- Drives a vertical ram through its rack, from a gearbox with a hollow output.
- Datum: the ram's rack face; distances run outward along the shaft.
- Rack: 0 to 17 mm, right-hand helix 19.53°, pressure angle 20°, module 1.5, 5 mm pitch along the rack. One turn must move the ram 80 mm.
- Ball bearing 17 × 40 × 12 at 22.5 to 34.5 mm. It is fixed on the shaft and slides in its housing.
- A loose 15 mm sleeve fills the space from the bearing to the gearbox hub.
- Hub: 49.5 to 112.5 mm, bore 14, keyway 5 wide and 2.3 deep. A washer and M6 screw at its far end draw the stack tight.
- The hub has two bearings of its own, and the housings may be slightly out of line.
- Load: 950 N at the teeth, plus 370 N pushing them apart and 340 N along the shaft.
- 300 a year.

80 mm a turn at 5 mm pitch means 16 teeth, with a root diameter of 21.7 mm. A loose pinion on a 14 mm keyed bore would have only 1.6 mm of steel over the keyway, so the teeth are cut on the shaft.

It is turned from 42CrMo4 in one chucking, then hobbed, induction hardened and ground on its fits. The teeth are 18 mm wide and start 1.5 mm off the ram.

Three bearings on one shaft would fight each other. The shank therefore fits the hub only over its last 44 mm and is relieved to 13.8 mm before that, so a small error bends it gently. At the start of that relief about 16 N m of bending gives some 60 MPa.

The shaft ends 1 mm inside the hub, so the washer pulls on the hub and clamps sleeve and bearing against the 21 mm shoulder.

The part in CadQuery (millimetres):

```python
"""Pinion shaft, outward along z from the lower face of its teeth, which lies 1.5 from the ram's rack face."""

import math
import cadquery as cq

LEAD_IN = 0.5  # chamfer of bores, spigots and shaft ends
SLIP = 0.03  # off the shaft or spigot of a slip fit
BEARING_FIT = 0.01
PRESSURE_ANGLE = 20
METRIC = {6: (1, 5)}  # pitch, core
RUN_OUT = 3  # pitches drilled beyond a blind thread
DRILL_POINT = 140
PINION_KEY = KEY_WIDTH, KEY_LENGTH, KEY_SHAFT_DEPTH = 5, 25, 3  # DIN 6885 A
B6203_BORE, B6203_WIDTH = 17, 12
MODULE, RACK_PITCH = 1.5, 5
PINION_TEETH, BACKLASH = 16, 0.1
HELIX = math.degrees(math.acos(math.pi * MODULE / RACK_PITCH))  # the standard 19 deg 31' 42"
PINION_R = PINION_TEETH * RACK_PITCH / (2 * math.pi)
BOSS_Z = 50
BOSS_LIP = 2
BEARING_FLOAT = 0.5
LIFT_HUB_L, LIFT_BORE = 63, 14
LIFT_Z = 111
PINION_Z, PINION_W, PINION_NECK = 31.5, 18, 21
PINION_SEAT = BOSS_Z + BOSS_LIP + BEARING_FLOAT - PINION_Z
PINION_STEP = PINION_SEAT + B6203_WIDTH + 8
PINION_L = LIFT_Z + LIFT_HUB_L / 2 - PINION_Z - 1  # 1 short of the hub's end, so that the washer draws the stack tight
PINION_LAND, PINION_RELIEF = 44, 0.2  # it fits the hub's far end only, so that housings slightly out of line bend it gently
PINION_KEY_AT = PINION_L - PINION_LAND + KEY_LENGTH / 2 + 2
END_THREAD = 12


def turned(outline):
    """Revolves an outline of (radius, place along the axis) about z."""
    return cq.Workplane("XZ").polyline(outline).close().revolve(360, (0, 0, 0), (0, 1, 0))


def keyway(key, shaft_d, at):
    """A closed keyway in a shaft along z, on its +x side."""
    width, length, shaft_depth = key
    return (
        cq.Workplane("YZ", origin=(shaft_d / 2 - shaft_depth, 0, at))
        .slot2D(length, width, 90)
        .extrude(width)
    )


def tapped_hole(size, depth, top):
    """A blind tapped hole on the z axis, down from the given height."""
    pitch, core_d = METRIC[size]
    thread, core = size / 2, core_d / 2
    drilled = top - depth - RUN_OUT * pitch
    point = core / math.tan(math.radians(DRILL_POINT / 2))
    return turned([
        (0, top), (thread, top), (thread, top - depth), (core, top - depth), (core, drilled), (0, drilled - point),
    ])


def helical_teeth(module, teeth, pitch_r, helix, width, thinning):
    """An involute wheel from z = 0 up, with a tooth on +x in its lower face. helix: + is right-handed."""
    angle = math.atan(math.tan(math.radians(PRESSURE_ANGLE)) / math.cos(math.radians(helix)))
    base, tip, root = pitch_r * math.cos(angle), pitch_r + module, pitch_r - 1.25 * module

    def polar(r, turn):
        return r * math.cos(turn), r * math.sin(turn)

    def flank(r, tooth, side):
        roll = math.acos(min(base / r, 1))
        half = math.pi / (2 * teeth) - thinning / (2 * pitch_r) + math.tan(angle) - angle - math.tan(roll) + roll
        return polar(r, 2 * math.pi * tooth / teeth + side * half)

    low = max(base, root)
    radii = [low + (tip - low) * (k / 4) ** 1.5 for k in range(5)]
    section = cq.Workplane("XY").moveTo(*flank(root, 0, -1))
    for tooth in range(teeth):
        if low > root:
            section = section.lineTo(*flank(low, tooth, -1))
        section = (
            section.spline([flank(r, tooth, -1) for r in radii[1:]], includeCurrent=True)
            .threePointArc(polar(tip, 2 * math.pi * tooth / teeth), flank(tip, tooth, 1))
            .spline([flank(r, tooth, 1) for r in radii[-2::-1]], includeCurrent=True)
        )
        if low > root:
            section = section.lineTo(*flank(root, tooth, 1))
        section = section.threePointArc(
            polar(root, 2 * math.pi * (tooth + 0.5) / teeth), flank(root, tooth + 1, -1)
        )
    twist = math.degrees(width * math.tan(math.radians(helix)) / pitch_r)
    return section.close().twistExtrude(width, twist)


def pinion_shaft_outline():
    """From the reducer's end down to the teeth."""
    shank, journal, neck = (LIFT_BORE - SLIP) / 2, (B6203_BORE + BEARING_FIT) / 2, PINION_NECK / 2
    land, waist = PINION_L - PINION_LAND, (LIFT_BORE - PINION_RELIEF) / 2
    return [
        (shank - LEAD_IN, PINION_L), (shank, PINION_L - LEAD_IN),
        (shank, land), (waist, land), (waist, PINION_STEP + 1),
        (journal - LEAD_IN, PINION_STEP + 1), (journal, PINION_STEP),
        (journal, PINION_SEAT), (neck, PINION_SEAT), (neck, PINION_W),
    ]


result = (
    helical_teeth(MODULE, PINION_TEETH, PINION_R, -HELIX, PINION_W, BACKLASH / 2)
    .union(turned([(0, PINION_L), *pinion_shaft_outline(), (0, PINION_W)]))
    .cut(keyway(PINION_KEY, LIFT_BORE, PINION_KEY_AT))
    .cut(tapped_hole(6, END_THREAD, PINION_L))
)
```
